This part is the frame of an electric linear actuator: the drive sits inside, and a nut slides along it. Datum: rear end, forwards; angles from the side opposite the cable, top at 90°.

- Rear mount and bearing block, both 36.6 mm across, have M4 threads at 6 and 115 mm, at 90°, 210° and 330°. Between them run 1,000 N either way, 5,000 N briefly.
- The nut travels from 135 to 436 mm. It has three 8.3 mm slots at those angles, floors at 17.75 mm radius, and is 40.5 mm across. It must not turn under 6 N m.
- Switch board: 19.5 x 1 mm, underside 17.6 mm below the axis, from 136 to 440 mm.
- Front cap: shoulder at 454 mm; 38.3 mm seat for a 2 mm O-ring, 2.5 to 4.2 mm inside; two holes for M4 set screws 9 mm inside, at 210° and 330°.
- Housing and collar outside are bored for 45 mm.
- Four 1.5 mm wires leave 15 mm from the rear, at 180°.
- Indoors, splashed. 20,000 a year.

Everything inside wants the same cross-section for most of 454 mm, so I extrude it in aluminium 6063-T6 and powder coat the outside.

- **Ribs.** Three ribs, 8 mm wide, stand at the screw angles on a 37 mm circle. They centre the 36.6 mm pieces and key the nut. With the 2 mm wall they give 4 mm of metal for the countersunk holes and the M4 threads at the front.
- **Strength.** At the countersinks about 255 mm² is left: 5,000 / 255 = 20 MPa.
- **Board slot.** Two small rails have a groove 0.3 mm higher than the board and 0.4 mm wider in all.
- **Mouth.** An extruded bore is too rough and loose for an O-ring, so the front is bored to 41.5 mm, 5.5 mm deep. That leaves 1.6 mm for the 2 mm cord, a 20% squeeze. A 1.2 mm taper leads the ring in.
- **Wires.** One 6 mm hole takes a grommet.

The part in CadQuery (millimetres):

```python
"""Guide tube. Its rear end is at z = 0; names that end in _X or _XS count from 20 mm behind it."""

import math

import cadquery as cq

TUBE_D, TUBE_WALL, TUBE_X, TUBE_END_X = 45, 2, 20, 474
RIB_W, RIB_D, RIB_ANGLES = 8, 37, (90, 210, 330)
TUBE_R = TUBE_D / 2
MOUTH_R, MOUTH_L, MOUTH_LEAD = 20.75, 5.5, 1.2  # bored seat of the front cap and its O-ring
WIRE_X = 35
WIRE_HOLE = 6
SINK_D = 10
NOSE_SCREW_D = 4
NOSE_SCREW_X = TUBE_END_X - 9
NOSE_ANGLES = RIB_ANGLES[1:]
BEARING_X = 138
TUBE_SCREW_XS = (TUBE_X + 6, BEARING_X - 3)
STRIP_W = 19.5
STRIP_T = 1
STRIP_Z = -17.6


def radial(r, z, angles=RIB_ANGLES):
    """Workplanes at radius r whose normal points away from the axis."""
    planes = []
    for a in angles:
        x, y = math.cos(math.radians(a)), math.sin(math.radians(a))
        planes.append(cq.Workplane(cq.Plane((r * x, r * y, z), (0, 0, 1), (x, y, 0))))
    return planes


def at_inner_wall(edge):
    c = edge.Center()
    return abs(math.hypot(c.x, c.y) - TUBE_R + TUBE_WALL) < 0.01 and abs(c.y) > 1


def tube_body(length):
    ribs = (
        cq.Workplane("XY")
        .polarArray(RIB_D / 2, RIB_ANGLES[0], 360, 3)
        .rect(2 * (TUBE_R - 1 - RIB_D / 2), RIB_W)
        .extrude(length)
    )
    strip_guides = (
        cq.Workplane("XY")
        .center(0, STRIP_Z + 0.4)
        .rarray(STRIP_W + 0.5, 1, 2, 1)
        .rect(3, 3.7)
        .extrude(length)
    )
    bore = cq.Workplane("XY").circle(RIB_D / 2).extrude(length)
    strip_slot = (
        cq.Workplane("XY")
        .center(0, STRIP_Z + STRIP_T / 2 + 0.1)
        .rect(STRIP_W + 0.4, STRIP_T + 0.3)
        .extrude(length)
        .edges("|Z")
        .fillet(0.3)
    )
    return (
        cq.Workplane("XY")
        .circle(TUBE_R)
        .circle(TUBE_R - TUBE_WALL)
        .extrude(length)
        .union(ribs.cut(bore))
        .union(strip_guides.cut(bore))
        .cut(strip_slot)
        .edges("|Z")
        .filter(at_inner_wall)
        .fillet(0.4)
    )


length = TUBE_END_X - TUBE_X
mouth = (
    cq.Workplane("XZ", origin=(0, 0, length))
    .polyline([(0, 0), (MOUTH_R + 0.4, 0), (MOUTH_R, -MOUTH_LEAD), (MOUTH_R, -MOUTH_L), (0, -MOUTH_L)])
    .close()
    .revolve(360, (0, 0), (0, 1))
)
tube = tube_body(length).cut(mouth)
for x in TUBE_SCREW_XS:
    for place in radial(TUBE_R, x - TUBE_X):
        tube = tube.copyWorkplane(place).cskHole(4.3, SINK_D, 90, 6)
for place in radial(TUBE_R, NOSE_SCREW_X - TUBE_X, NOSE_ANGLES):
    tube = tube.copyWorkplane(place).hole(NOSE_SCREW_D, 6)  # M4
for place in radial(TUBE_R, WIRE_X - TUBE_X, [180]):
    tube = tube.copyWorkplane(place).hole(WIRE_HOLE, 3)

result = tube
```
